- Carries a short 12 mm cross shaft through the side of a robot's wrist fork. Three in each robot, 120 a year.
- Datum: outer face of the fork's cheek; z outward.
- Fork: 70 mm bore; the aluminium round it may be threaded, 11 mm deep.
- Shaft: mitre gear inside, its collar ending at z = −34; belt pulley outside, its hub starting at z = 10. Bearings 12 × 28 × 8, seal 12 × 24 × 7.
- Inside is an oil bath; the belt side must stay dry.
- In one of the three places it also carries the swinging wrist head: a 50 × 65 × 7 bearing at z = −26 to −33 must slide on it as parts warm, and a 50 × 65 × 7 shaft seal runs on it at z = −19 to −26.
- Load there: about 1 kN radial. Belt pull: a few hundred newtons at z = 23.5.
- Outside room: 100 mm across.

All but the screw holes is concentric, so the part is turned from C45 bar, then drilled; only the nose is also hardened and ground. One design serves all three places, though only one uses its outer journal; a second version would save little steel and spare 80 of the 120 a year the hardening and grinding described below, but add a part to stock.

The shaft's bearings sit at the very ends, in 28 mm seats from z = −34 and up to z = 10. Their centres are 36 mm apart, with the belt only 17.5 mm beyond the outer one. A 4 mm web between them backs the shaft seal. An O-ring in a groove at z = −5 closes the 70 mm pilot.

From z = −17 to −33 the nose is 49.98 mm across, a sliding fit for the head's bearing and a track for its seal. Merely turned, it would fall short as a track: soft C45, at about 200 HB, wears under a seal's lip, which wants at least 45 HRC, and the tool's spiral can carry oil past it. So from z = −19 to −33 it is induction hardened to 45 HRC or more, then plunge ground to Ra 0.2 to 0.8 µm. The wheel stays off the last 2 mm before the shoulder at z = −17; nothing runs on that strip, which is turned to size beforehand. The 28 mm seats are bored to size last, as hardening can distort the nose.

The flange is 96 mm across and 10 mm thick. Four M5 screws on an 83 mm circle are sunk into it, clear of the belt.

The model, in build123d:

```python
"""Cartridge."""

import math
from collections import namedtuple
from build123d import *

X, Y, Z, ORIGIN = Vector(1, 0, 0), Vector(0, 1, 0), Vector(0, 0, 1), Vector(0, 0, 0)
STANDING = (Align.CENTER, Align.CENTER, Align.MIN)
PITCH = {3: 0.5, 4: 0.7, 5: 0.8, 6: 1, 8: 1.25, 10: 1.5, 12: 1.75, 14: 1.5, 16: 2, 20: 2.5, 24: 3}  # M14 is a fine thread
TAP_DRILL = {3: 2.5, 4: 3.3, 5: 4.2, 6: 5, 8: 6.8, 10: 8.5, 12: 10.2, 14: 12.5, 16: 14, 20: 17.5, 24: 21}
CLEAR = {3: 3.4, 4: 4.5, 5: 5.5, 6: 6.6, 8: 9, 10: 11, 12: 13.5, 16: 17.5, 20: 22, 24: 26}
COUNTERBORE = {5: (9.5, 5.5), 6: (11, 6.5), 8: (14, 8.5), 12: (20, 13)}
BEARINGS = {"6001": (12, 28, 8), "6005": (25, 47, 12), "6810": (50, 65, 7), "6908": (40, 62, 12)}
SEATS = {name: outside - 0.02 for name, (_, outside, _) in BEARINGS.items()}  # N7
SEALS = {"J1 tube": (105, 130, 12), "Input": (45, 62, 8), "J3 input": (30, 47, 7), "Neck": (25, 40, 7), "Cross shaft": (12, 24, 7), "Trunnion": (50, 65, 7), "J6 shaft": (12, 19, 3), "J5 tube": (25, 33, 4)}  # radial shaft seals: shaft, bore, width
Holes = namedtuple("Holes", "kind at out d depth through above lead", defaults=(False, 0, 0))
Flat = namedtuple("Flat", "at out width height above")
Groove = namedtuple("Groove", "d z")  # for an O-ring, in a spigot along z
FaceGroove = namedtuple("FaceGroove", "at out d")  # for an O-ring between two faces; it lies against the outer wall, of diameter d
CirclipGroove = namedtuple("CirclipGroove", "bore d width z")  # in a bore along z, from that height up
DowelSlot = namedtuple("DowelSlot", "at out width length depth")  # along y, toward the first dowel: the second only clocks the piece, and their distance is free


def face(at, out):
    return Plane(at, x_dir=Y if abs(Vector(out).X) > 0.9 else (X - Vector(out) * Vector(out).X), z_dir=out)


def ring(centre, out, circle, count, start=0):
    turns = [math.radians(start + 360 * k / count) for k in range(count)]
    return [face(centre, out).from_local_coords((circle / 2 * math.cos(t), circle / 2 * math.sin(t), 0)) for t in turns]


def clearance(at, out, size, depth, above=0):
    return Holes("drill", at, out, CLEAR[size], depth, True, above)


def counterbored(at, out, size, depth, above=0, lead=0):
    return [Holes("spot", at, out, *COUNTERBORE[size], above=above, lead=lead), clearance(at, out, size, depth, above)]


O_RING_GROOVE = (2.8, 1.6)
CARTRIDGE_PILOT, CARTRIDGE_CIRCLE, CARTRIDGE_FLANGE, CARTRIDGE_NOSE = 70, 83, 10, -34
# From z = -19 to -33 the nose is induction hardened to 45 HRC or more and plunge ground to Ra 0.2 to 0.8, as a seal runs on it; the bearing seats are bored to size after that
TRUNNION_Z, TRUNNION_R, CROSS_BEARING = -17, BEARINGS["6810"][0] / 2 - 0.01, BEARINGS["6001"]  # g6: the head's bearing slides on it, and only the drive on the head's other side locates the head
CROSS_SEAL_Z, CARTRIDGE_GROOVE = CARTRIDGE_NOSE + CROSS_BEARING[2] + 1 + SEALS["Cross shaft"][2], Groove(CARTRIDGE_PILOT, -5)
CARTRIDGE = [(SEATS["6001"] / 2 + 0.5, CARTRIDGE_NOSE), (24.5, CARTRIDGE_NOSE), (TRUNNION_R, CARTRIDGE_NOSE + 1), (TRUNNION_R, TRUNNION_Z), (27, TRUNNION_Z), (27, -13), (CARTRIDGE_PILOT / 2 - 1, -13), (CARTRIDGE_PILOT / 2 - 0.02, -12), (CARTRIDGE_PILOT / 2 - 0.02, 0), (48, 0),
             (48, CARTRIDGE_FLANGE - 0.5), (47.5, CARTRIDGE_FLANGE), (SEATS["6001"] / 2 + 0.5, CARTRIDGE_FLANGE), (SEATS["6001"] / 2, CARTRIDGE_FLANGE - 0.5), (SEATS["6001"] / 2, CARTRIDGE_FLANGE - CROSS_BEARING[2]), (12, CARTRIDGE_FLANGE - CROSS_BEARING[2]),
             (12, CROSS_SEAL_Z + 4), (10, CROSS_SEAL_Z + 4), (10, CROSS_SEAL_Z), (12, CROSS_SEAL_Z), (12, CARTRIDGE_NOSE + CROSS_BEARING[2]), (SEATS["6001"] / 2, CARTRIDGE_NOSE + CROSS_BEARING[2]), (SEATS["6001"] / 2, CARTRIDGE_NOSE + 0.5)]
CARTRIDGE_HOLES = counterbored(ring(Z * CARTRIDGE_FLANGE, Z, CARTRIDGE_CIRCLE, 4, 45), Z, 5, CARTRIDGE_FLANGE)


def spun(profile, centre=ORIGIN, axis=Z):
    """The solid of a (radius, height) profile about an axis."""
    plane = face(centre, axis)
    outline = Wire.make_polygon([plane.from_local_coords((r, 0, h)) for r, h in profile])
    return Solid.revolve(Face(outline), 360, Axis(centre, axis))


def drill_depth(holes):
    """How deep the drill's full diameter goes."""
    if holes.kind == "tap":
        return holes.depth + (2 if holes.through else 3) * PITCH[holes.d]
    return holes.depth + (holes.through or holes.kind == "ream")


def machine(*cuts):
    """Takes holes, bores, flats, slots and grooves out of the part being built."""
    for cut in cuts:
        if isinstance(cut, Flat):
            plane = face(cut.at, cut.out)
            add(Solid.make_box(cut.width, cut.height, cut.above + 1, plane.shift_origin(plane.from_local_coords((-cut.width / 2, -cut.height / 2, 0)))), mode=Mode.SUBTRACT)
            continue
        if isinstance(cut, DowelSlot):
            with BuildSketch(face(cut.at, cut.out)) as slot:
                SlotOverall(cut.length, cut.width, rotation=90)
            extrude(slot.sketch, amount=cut.depth, dir=-cut.out, mode=Mode.SUBTRACT)
            continue
        if isinstance(cut, Groove):
            (wide, deep), r = O_RING_GROOVE, cut.d / 2
            add(spun([(r - deep, -wide / 2), (r + 1, -wide / 2), (r + 1, wide / 2), (r - deep, wide / 2)], Z * cut.z), mode=Mode.SUBTRACT)
            continue
        if isinstance(cut, FaceGroove):
            (wide, deep), r = O_RING_GROOVE, cut.d / 2
            add(spun([(r - wide, -deep), (r, -deep), (r, 1), (r - wide, 1)], cut.at, cut.out), mode=Mode.SUBTRACT)
            continue
        if isinstance(cut, CirclipGroove):
            with Locations(Z * cut.z):
                Cylinder(cut.d / 2, cut.width, align=STANDING, mode=Mode.SUBTRACT)
            continue
        r, top, deep = cut.d / 2, cut.above + 0.5, drill_depth(cut)
        point = lambda radius: [(radius, -deep), (0, -deep - radius * math.tan(math.radians(31)))]
        mouth = [(0, top), (r + cut.lead, top), (r + cut.lead, 0), (r, -cut.lead)] if cut.lead else [(0, top), (r, top)]
        if cut.kind in ("bore", "spot") or cut.through:
            foot = [(r, -deep), (0, -deep)]
        elif cut.kind == "drill":
            foot = point(r)
        else:
            core, end = (TAP_DRILL[cut.d] / 2, cut.depth) if cut.kind == "tap" else (r - 0.1, deep)
            foot = [(r, -end), *[(core, -end)] * (end < deep), *point(core)]
        add([spun(mouth + foot, p, cut.out) for p in cut.at], mode=Mode.SUBTRACT)


def turned(profile, *cuts):
    with BuildPart() as part:
        with BuildSketch(Plane.XZ):
            Polygon(*profile, align=None)
        revolve(axis=Axis.Z)
        machine(*cuts)
    return part.part


result = turned(CARTRIDGE, *CARTRIDGE_HOLES, CARTRIDGE_GROOVE)
```
